- Carries a bought wheel on a gearmotor's shaft. A small robot has four, and one robot is built a year.
- Datum: the gearhead's mounting face, measured outward along the shaft.
- Shaft: 6 diameter, ends at 21; its last 12 have a flat that leaves 5.5. A fixed boss, 12 across, ends at 6.
- Wheel: plastic centre with a 12 bore. Its boss is 36 long and 22 across, and starts at 20. It must not creep on the hub under torque.
- Torque up to 1.2 N·m either way; side load on the wheel about 19 N.
- The wheel has to come off the motor with hand tools. It may be joined to this part beforehand in a press.

Four round pieces with a concentric bore, seat and thread are lathe work; aluminium bar is light and turns well.

The hub starts at 6.5, half a millimetre off the fixed boss. Its bore is 16.5 deep and takes 14.5 of shaft. An M4 set screw, 9 from the end, lands on the flat. At 1.2 N·m the shaft's surface carries 1.2 / 0.003 = 400 N, so the screw needs that flat to bear on.

The 18 body ends in a shoulder 13.5 from the hub's inner end, which puts the wheel's boss at 20. The seat is 12.08 over its knurl, pressed into the 12 bore so that the plastic cannot creep. It is 34 long, 2 shorter than the boss, so the nut clamps the wheel and not the seat's end. A 7.7 relief, 3 wide, lets the M10 thread run out. The whole hub is 61 long, and the stud's end has a centre hole for the tailstock. In a plain 90° cone of the same mouth a 60° centre would stand on its tip, 0.5 clear of the mouth all round, and not hold the bar true. So the hole is made with a 60° centre drill with a 1 mm pilot, to 2.5 across at the mouth. Its cone is 1.3 deep and the whole hole 2.9, which leaves the centre's tip 0.7 free.

The model, in CadQuery:

```python
"""Hub. z runs outward along the shaft from the hub's inner end, which lies 6.5 from the gearhead's mounting face."""

import math
import cadquery as cq

WHEEL_BORE = 12
AXLE_D = 6
HUB_NECK_D, HUB_NECK_L, HUB_D, HUB_SHOULDER = 14, 5, 18, 13.5
HUB_SEAT_D, HUB_SEAT_END, HUB_RELIEF_D, HUB_RELIEF_W, HUB_L = WHEEL_BORE + 0.08, 47.5, 7.7, 3, 61
HUB_BORE_L, HUB_SCREW_AT, HUB_SCREW_D = 16.5, 9, 4
STUD_D = 10
EDGE_BREAK, DRILL_POINT, CENTRE_D = 0.5, 118, 2.5
CENTRE_ANGLE, PILOT_D, PILOT_END = 60, 1, 2.6  # the tailstock's centre bears on the cone, and its tip stands free in the pilot hole


def tan(degrees):
    return math.tan(math.radians(degrees))


def point_depth(d):
    return d / 2 / tan(DRILL_POINT / 2)


neck, body, seat, relief, stud, bore, c = HUB_NECK_D / 2, HUB_D / 2, HUB_SEAT_D / 2, HUB_RELIEF_D / 2, STUD_D / 2, AXLE_D / 2, EDGE_BREAK
hub = (
    cq.Workplane("XZ")
    .polyline([(bore + c, 0), (neck - c, 0), (neck, c), (neck, HUB_NECK_L), (body - c, HUB_NECK_L), (body, HUB_NECK_L + c),
               (body, HUB_SHOULDER), (seat, HUB_SHOULDER), (seat, HUB_SEAT_END - c), (seat - c, HUB_SEAT_END), (relief, HUB_SEAT_END),
               (relief, HUB_SEAT_END + HUB_RELIEF_W), (stud, HUB_SEAT_END + HUB_RELIEF_W), (stud, HUB_L - 2 * c), (stud - 2 * c, HUB_L),
               (CENTRE_D / 2, HUB_L), (PILOT_D / 2, HUB_L - (CENTRE_D - PILOT_D) / 2 / tan(CENTRE_ANGLE / 2)),
               (PILOT_D / 2, HUB_L - PILOT_END), (0, HUB_L - PILOT_END - point_depth(PILOT_D)),
               (0, HUB_BORE_L + point_depth(AXLE_D)), (bore, HUB_BORE_L), (bore, c)])
    .close()
    .revolve(360, (0, 0, 0), (0, 1, 0))
)
screw = cq.Workplane("XZ").center(0, HUB_SCREW_AT).circle(HUB_SCREW_D / 2).extrude(-HUB_D)
hub = hub.cut(screw)  # M4 set screw on the shaft's flat

result = hub
```
